- Upright rod that carries a guide wheel. The wheel rolls along a pallet load and so steers a wrapping robot.
- Datum: top face of the clamp that holds the rod. The clamp has a 28 mm round seat and is 30 mm high.
- The wheel turns on its own bearings, with a 25 mm bore and a hub 76 mm long. Its middle normally sits 192 mm below the datum, and the user can set it 65 mm lower or 106 higher.
- A 10 mm high ring round the rod rests on the clamp and keeps the setting. Neither ring nor rod may drop out when the clamp is loosened.
- Load at the wheel: 185 N while the robot runs straight, and 625 N if the wheel catches and the drive pushes on.
- Indoors, 300 a year.

I start from 28 mm bright bar, which fits the clamp as it comes. Only the wheel's seat and the ends need machining.

The worst bending is at the clamp with the wheel at its lowest. The lever is 192 + 65 - 30 = 227 mm, so 625 N gives 142 N m, or 66 MPa in 28 mm. S355 leaves a good margin for knocks.

The lower end is turned to 24.97 mm over 75.5 mm. The step makes a 1.5 mm shoulder above the wheel's bearings. The seat is 0.5 mm shorter than the hub, so an end washer clamps the bearings and not the rod.

Overall length is 379.5 mm. At the lowest setting 85 mm still stands above the clamp, with room for the ring. Both ends have an M10 thread: the lower one holds the wheel, and the upper one a washer that keeps ring and rod from slipping through.

The part in CadQuery (millimetres):

```python
"""Feeler rod. It stands upright on z = 0, its lower end, which is 229.5 mm below the clamp's top face at the normal setting. ROD_Z, FEELER_Z and COLLAR_Z are heights above the floor."""

import math
import cadquery as cq

PITCH = {3: 0.5, 4: 0.7, 5: 0.8, 6: 1, 8: 1.25, 10: 1.5, 12: 1.75, 16: 2}  # ISO 261, coarse
THREAD_DEPTH = {5: 14, 6: 18, 8: 22, 10: 27, 12: 27}  # blind holes in shaft ends
ROD_D, ROD_Z = 28, (106, 486)
FEELER_Z = 144
FEELER_HUB_L = 76
FEELER_BORE = 25
COLLAR_Z = FEELER_Z + FEELER_HUB_L / 2


def tan(angle):
    return math.tan(math.radians(angle))


def half_section(points):
    """The section of a turned piece from (radius, z) corners, to revolve about z."""
    return cq.Workplane("XZ").polyline(points).close()


def blind_thread(d):
    """The room of a blind tapped hole from z = 0 down, with the tap drill's run-out and point."""
    depth = THREAD_DEPTH[d]
    core, drilled = round(d - PITCH[d], 1) / 2, depth + 3 * PITCH[d]
    return half_section(
        [(0, 0), (d / 2, 0), (d / 2, -depth), (core, -depth), (core, -drilled), (0, -drilled - core / tan(59))]
    ).revolve(360, (0, 0), (0, 1))


length, seat, journal = ROD_Z[1] - ROD_Z[0] - 0.5, COLLAR_Z - ROD_Z[0] - 0.5, FEELER_BORE / 2 - 0.015
rod = (
    half_section([(0, 0), (journal, 0), (journal, seat), (ROD_D / 2, seat), (ROD_D / 2, length), (0, length)])
    .revolve(360, (0, 0), (0, 1))
    .faces("<Z or >Z")
    .edges()
    .chamfer(1)
    .cut(blind_thread(10).translate((0, 0, length)))
    .cut(blind_thread(10).mirror("XY"))
)

result = rod
```
